- Two of these grip a lined brake wheel in a robot joint. The wheel slips between them if the brake drops in at speed.
- They turn with an aluminium hub: sleeve 20 mm across, with two flats 18.6 mm apart. They must slide along it.
- Each rubs on an organic lining, 22 mm inside and 32 mm outside, friction 0.35.
- A wave spring of the same outside size presses one washer with 89 N. The other rests on a circlip 24.2 mm across.
- Each may take up to 1 mm of the clutch's length; the hub is cut to suit.
- Dry, inside a sealed joint.
- 9,600 a year, one kind for both places.

Each washer has to pass 0.35 × 89 N × 13.5 mm = 0.42 N·m to the hub and stay flat while doing it. The two flats do the driving. The bore copies the sleeve with 0.1 mm of play all round, 20.2 mm across and 18.8 mm over its flats, so the washer slides as the linings wear.

The outside is 32 mm, to cover the lining fully. The washer on the circlip overhangs it, and 0.8 mm is ample there. Nothing clamps it, so it cones very slightly and is stressed most round its bore: 6 × 89 × 1.4 / (2π × 10.1 × ln(16 / 10.1) × 0.8²) = 40 MPa, where hard 301 bears over 700.

Hard stainless strip, 301, comes flat and smooth enough to rub on, and does not rust against the lining. Laser cutting makes the flatted bore and the rim in one pass, with nothing to form or harden afterwards.

The part in FreeCAD (millimetres):

```python
"""Friction washer."""

import math

import FreeCAD as App
import Part
from FreeCAD import Vector

HUB_D = 20
HUB_FLATS = 18.6
FRICTION_D = 32
FRICTION_T = 0.8

r = HUB_D / 2 + 0.1
y = (HUB_FLATS + 0.2) / 2
x = math.sqrt(r**2 - y**2)

bore = Part.Wire([
    Part.LineSegment(Vector(-x, -y, 0), Vector(x, -y, 0)).toShape(),
    Part.Arc(Vector(x, -y, 0), Vector(r, 0, 0), Vector(x, y, 0)).toShape(),
    Part.LineSegment(Vector(x, y, 0), Vector(-x, y, 0)).toShape(),
    Part.Arc(Vector(-x, y, 0), Vector(-r, 0, 0), Vector(-x, -y, 0)).toShape(),
])

part = Part.makeCylinder(FRICTION_D / 2, FRICTION_T)
part = part.cut(Part.Face(bore).extrude(Vector(0, 0, FRICTION_T)))

result = part
Part.show(result)
```
